The hinged lid of a coffee jug gets hot, so the thumb needs something cool to open it with. Zero is on top of the lid at the fixing screw; "back" is towards the hinge.

- The lid is a dome of 130 mm radius, 1.2 mm thick.
- A steel hinge lug, 7 mm wide and 1.2 mm thick, lies on it from 7.5 mm in front of the screw and runs on to the hinge.
- One 2.9 x 9.5 mm tapping screw comes up through lid and lug. The lever must not turn on it.
- Hinge pin: 11.5 mm back and 5.1 mm up. Keep clear of it.
- Lid and fittings weigh about 35 g, centred 32 mm in front of the pin. Opening force under 10 N.
- Opened past upright, the lever leans on the jug's handle and holds the lid there.
- Steam underneath; 200,000 a year.

Phenolic stays cool to a quick touch, stands the steam and takes a tapping screw. The lever is compression moulded, parted on its middle plane. The slot and the pilot hole can't leave the mould sideways, so a core that draws out downwards shapes the underside.

It is a fin 10 mm wide and about 38 mm long. It starts low at the front and sweeps up to a tail 16 mm high, just in front of the pin. Pulled back there, the thumb works about 11 mm above the pin. The lid's weight makes 0.34 N x 32 mm = 11 N·mm, so it takes about 1 N. The same tail meets the handle when the lid is open.

One screw alone would let it swivel. The underside therefore has a slot that fits over the lug with 0.15 mm each side, and the rest follows the dome.

The pilot hole is 2.4 mm wide and ends 9 mm above the lid; the screw's tip reaches 8.3 mm, so it can't bottom and split the moulding. The fin's edges are rounded for the thumb.

The part in CadQuery (millimetres):

```python
"""Lever."""

import math
import cadquery as cq

STRIP_T = 1.2
LID_SPHERE = 130
PILOT_D = 2.4
PILOT_DEPTH = 9
PILOT_POINT = 2
LUG_W = 7
LUG_FOOT = 7.5
LEVER_W, LEVER_DRAFT = 10, 0.15
LEVER_BACK = [(-29.8, -2.1), (-26, 0.6), (-21.2, 3.4), (-14.8, 5.9), (-8.4, 7.7), (-3, 9.3), (1.5, 12.1), (5.7, 16)]
LEVER_TAIL, LEVER_HEEL, LEVER_TOE = (8.4, 14.5), (3.4, -4.6), (-30.1, -4.6)


def lever_body():
    sections = []
    for y, inset in ((0, 0), (LEVER_W / 2, LEVER_DRAFT)):
        back = [(x + inset, z - inset) for x, z in LEVER_BACK]
        tail, heel, toe = [
            (x - math.copysign(inset, x), z - inset) for x, z in (LEVER_TAIL, LEVER_HEEL, LEVER_TOE)
        ]
        section = (
            cq.Workplane("XZ", origin=(0, -y, 0))
            .spline(back)
            .lineTo(*tail)
            .lineTo(*heel)
            .lineTo(*toe)
            .close()
        )
        sections.append(section.val())
    fin = cq.Workplane(obj=cq.Solid.makeLoft(sections, True))
    # the edges across the lever, without the two at the bottom
    across = cq.selectors.BoxSelector((-40, 1 - LEVER_W / 2, -4), (10, -1, 20))
    fin = fin.edges(across).fillet(1.2)
    fin = fin.faces("<Y").edges("not <Z").fillet(0.8)
    return fin.mirror("XZ", union=True)


def lever_seat():
    """What the lever leaves free underneath: the lid, the lug's foot that keys it, and the screw's pilot hole."""
    lid = (
        cq.Workplane("XY")
        .sphere(LID_SPHERE)
        .rotate((0, 0, 0), (0, 1, 0), 90)
        .translate((0, 0, -LID_SPHERE))
    )
    flare = 2 * 4 * math.tan(math.radians(1))
    foot = (
        cq.Workplane("XY", origin=(-0.3, 0, STRIP_T))
        .rect(2 * LUG_FOOT, LUG_W + 0.3)
        .workplane(offset=-4)
        .rect(2 * LUG_FOOT + flare, LUG_W + 0.3 + flare)
        .loft()
    )
    pilot = (
        cq.Workplane("XZ")
        .polyline([
            (0, -PILOT_POINT),
            (PILOT_D / 2, -PILOT_POINT),
            (PILOT_D / 2, PILOT_DEPTH - PILOT_POINT),
            (PILOT_D / 4, PILOT_DEPTH),
            (0, PILOT_DEPTH),
        ])
        .close()
        .revolve(360, (0, 0, 0), (0, 1, 0))
    )
    return lid.union(foot).union(pilot)


result = lever_body().cut(lever_seat())
```
